The cabinet's long steel skins have free edges that would ripple and drum. Each needs something along the inside of the edge to keep it straight, so that the seam to the next skin looks even.

The skins are 1.5 or 1.9 mm sheet. Between their bent or welded ends there is 1886 mm of clear length. From the edge there is at least 22 mm of flat sheet to fix to, for behind the front panel the frame's stays begin there, and 25 mm of depth behind it. The part carries no weight, only a chance push by hand. It is painted together with its skin. Four such edges per cabinet, 200 pieces a year.

Straightness over nearly 1.9 m calls for depth behind the sheet, not thickness. A 20 x 20 x 2 mm steel angle has a second moment of 2880 mm⁴. A 20 mm strip of the thinner skin has 6 mm⁴.

Stock angle in S235 is sawn to 1870 mm, with no holes and no bends. It welds to the steel skins and takes the same paint. The length leaves 8 mm at each end, which clears the skins' corners and welds. One leg lies flat on the sheet for the welds, and the other stands inward.

It is a straightener and no handrail: 50 N in the middle of the angle would still bow it by 50 x 1870³ / (48 x 210 000 x 2880), about 11 mm, with the sheet only keeping it from going sideways. Quite bare, it would bend sideways too, which brings the 2880 mm⁴ down to 1870 and the bow up to about 17 mm. At 1.1 kg it can stay this light because nothing rests on it.

The part in CadQuery (millimetres):

```python
"""Stiffener."""

import cadquery as cq

ANGLE, ANGLE_WALL, ANGLE_LENGTH = 20, 2, 1870  # stiffener


def make_stiffener():
    return (
        cq.Workplane("XY")
        .polyline([(0, 0), (ANGLE, 0), (ANGLE, ANGLE_WALL), (ANGLE_WALL, ANGLE_WALL), (ANGLE_WALL, ANGLE), (0, ANGLE)])
        .close()
        .extrude(ANGLE_LENGTH / 2, both=True)
    )


result = make_stiffener()
```
